The shaft of a 2 kW servo motor, 3,000 a year. Stations run from the mounting face, positive toward the encoder.

- Output end: plain, 35 +0.010/0, out to -79.
- Lip seal for a 40 mm shaft, from -1 to 7, pushed on from the front after the bearing.
- Front bearing 40 x 80 x 18, from 13 to 31; its inner ring must be held both ways.
- Rotor core, 45 bore, gripping from 43 to 90.
- Rear bearing 35 x 62 x 14, from 96.
- Encoder hub, seated at 119.5: an 8 mm socket 3.5 deep with a flat 3.2 from the axis, drawn on by a central M4 x 12 screw through its 1.5 floor.

It turns at 3000 rpm and passes 32 N m. At most it sees 2000 N across at -70 and 980 N along.

Everything is round and no step exceeds 50, so I turn it from C45 bar and grind the seats. C45 also takes local hardening under the seal's lip.

A 50 collar between 31 and 43 stops the front bearing on one side and the core on the other. A circlip groove, 37.5 across, holds the ring's front face. That groove is the worst section: 2000 N × 83 mm gives 32 MPa, under 100 even with a threefold notch effect.

The seal's track is 39.9 h8, so the front bearing slides over it without scratching it, with over 0.08 of clearance in its bore, and a taper ahead of it opens the lip. A seal for a 40 shaft asks for h11, 39.84 at least: a track of 39.8 would be 0.04 under that, while this one is never under 39.86. The core's seat is 45.05 for a shrink fit. Behind it a 41 step passes through the core's bore and stops the rear bearing.

The encoder's stub has a milled flat that keys the hub, and an M4 thread. A 60 degree centre in the output end serves turning and grinding.

The model, in build123d:

```python
"""Shaft."""

from math import radians, tan
from build123d import *

DRAFT = 1  # degrees, only the default of lean(); the shaft has no draft
LEAD_IN = 0.5
SEAL = (40, 58, 8)
SEAL_AT = -1
RING_PRESS = 0.014
FRONT_BEARING, FRONT_BEARING_AT = (40, 80, 18), 13  # 6208
REAR_BEARING, REAR_BEARING_AT = (35, 62, 14), 96  # 6007
CLIP_D = 37.5
CLIP_SLOT = 1.85
KEEPER_AT = FRONT_BEARING_AT + FRONT_BEARING[2]
M4_LENGTH = 12
SHEET = 0.5
SHEETS = 110
STACK_AT = 39
STACK = SHEETS * SHEET
CORE_BORE = 45
CORE_SHRINK = 0.05
CORE_RECESS = 4
SHAFT_D, SHAFT_OUT, SHAFT_SHOULDER = 35, 79, -4
COLLAR_D, BACK_COLLAR_D = 50, 41
SHAFT_END_AT, NECK_D, TANG_AT = 115, 14, 119.5
TRACK_D = SEAL[0] - 0.1  # under the lip, which asks for h11; ground to h8, and the front bearing passes over it without touching
STUB_D, STUB_L, STUB_FLAT, STUB_PLAY = 8, 3.5, 3.2, 0.02  # centres and keys the encoder hub, whose floor is clamped on its end
FRONT_JOURNAL, CORE_SEAT, REAR_JOURNAL = FRONT_BEARING[0] + RING_PRESS, CORE_BORE + CORE_SHRINK, REAR_BEARING[0] + RING_PRESS
CENTRE_D = 6  # 60 degree centre for turning and grinding
CENTRE_DEPTH = CENTRE_D / 2 / tan(radians(30))
TANG_L = 9
TANG_SINK = 4
PITCH = {3: 0.5, 4: 0.7, 8: 1.25}
UP = (Align.CENTER, Align.CENTER, Align.MIN)
DOWN = (Align.CENTER, Align.CENTER, Align.MAX)


def lean(height, angle=DRAFT):
    return height * tan(radians(angle))


def outline(corners, plane=Plane.XY):
    """A sketch through corners (x, y) or (x, y, radius)."""
    with BuildSketch() as sketch:
        with BuildLine():
            Polyline(*[c[:2] for c in corners], close=True)
        make_face()
        for x, y, radius in (c for c in corners if len(c) == 3):
            fillet(sketch.vertices().sort_by_distance((x, y, 0))[0], radius)
    face = sketch.face()
    return plane * Sketch([face if face.normal_at().Z > 0 else -face])


def half_section(*corners):
    """The sketch to revolve about z: corners (r, z) or (r, z, radius)."""
    return outline(corners, Plane.XZ)


def drilled(d, depth):
    """A blind hole down from z = 0: d wide for depth, then the tap drill's run-out and point."""
    core, deep = (d - PITCH[d]) / 2, depth + 2 * PITCH[d]
    with BuildPart() as hole:
        revolve(half_section((0, 0), (d / 2, 0), (d / 2, -depth), (core, -depth), (core, -deep), (0, -deep - lean(core, 20))), Axis.Z)
    return hole.part


TRACK_END = SEAL_AT + SEAL[2] - 0.2


def shaft_corners():
    """From the output end to the encoder's stub, without the circlip's groove."""
    diameters = SHAFT_D, TRACK_D, FRONT_JOURNAL, COLLAR_D, CORE_SEAT, BACK_COLLAR_D, REAR_JOURNAL, NECK_D, STUB_D - STUB_PLAY
    out, track, front, collar, core, back, rear, neck, stub = (d / 2 for d in diameters)
    seat, seat_end, end = STACK_AT + CORE_RECESS, STACK_AT + STACK - CORE_RECESS, TANG_AT + STUB_L
    return [(out - 1, -SHAFT_OUT), (out, 1 - SHAFT_OUT), (out, SHAFT_SHOULDER, 1), (track - 1, SHAFT_SHOULDER), (track, SHAFT_SHOULDER + 2.5),
            (track, TRACK_END), (front, TRACK_END + 0.4), (front, KEEPER_AT, 0.6), (collar - LEAD_IN, KEEPER_AT), (collar, KEEPER_AT + LEAD_IN),
            (collar, seat), (core, seat, 0.6), (core, seat_end - 1.5), (core - LEAD_IN, seat_end), (back, seat_end, 0.6), (back, REAR_BEARING_AT),
            (rear, REAR_BEARING_AT, 0.6),
            (rear, SHAFT_END_AT - 1), (rear - 1, SHAFT_END_AT), (neck, SHAFT_END_AT, 1), (neck, TANG_AT - 0.5), (stub, TANG_AT - 0.5),
            (stub, end - 0.3), (stub - 0.3, end)]


STUB_TAPPED = M4_LENGTH - (TANG_L - TANG_SINK - STUB_L) + 1.5
FLAT_Y, FLAT_L = STUB_FLAT - STUB_PLAY / 2, STUB_L + 0.2

with BuildPart() as shaft:
    revolve(half_section((0, -SHAFT_OUT), *shaft_corners(), (0, TANG_AT + STUB_L)), Axis.Z)
    with BuildSketch(Plane.XY.offset(FRONT_BEARING_AT)):
        Circle(COLLAR_D / 2)
        Circle(CLIP_D / 2, mode=Mode.SUBTRACT)
    extrude(amount=-CLIP_SLOT, mode=Mode.SUBTRACT)
    with Locations((0, 0, -SHAFT_OUT)):
        Cone(CENTRE_D / 2, 0, CENTRE_DEPTH, align=UP, mode=Mode.SUBTRACT)
    with Locations((0, 0, TANG_AT + STUB_L)):
        add(drilled(4, STUB_TAPPED), mode=Mode.SUBTRACT)
        with Locations((0, FLAT_Y + STUB_D / 2)):
            Box(STUB_D, STUB_D, FLAT_L, align=DOWN, mode=Mode.SUBTRACT)

result = shaft.part
```
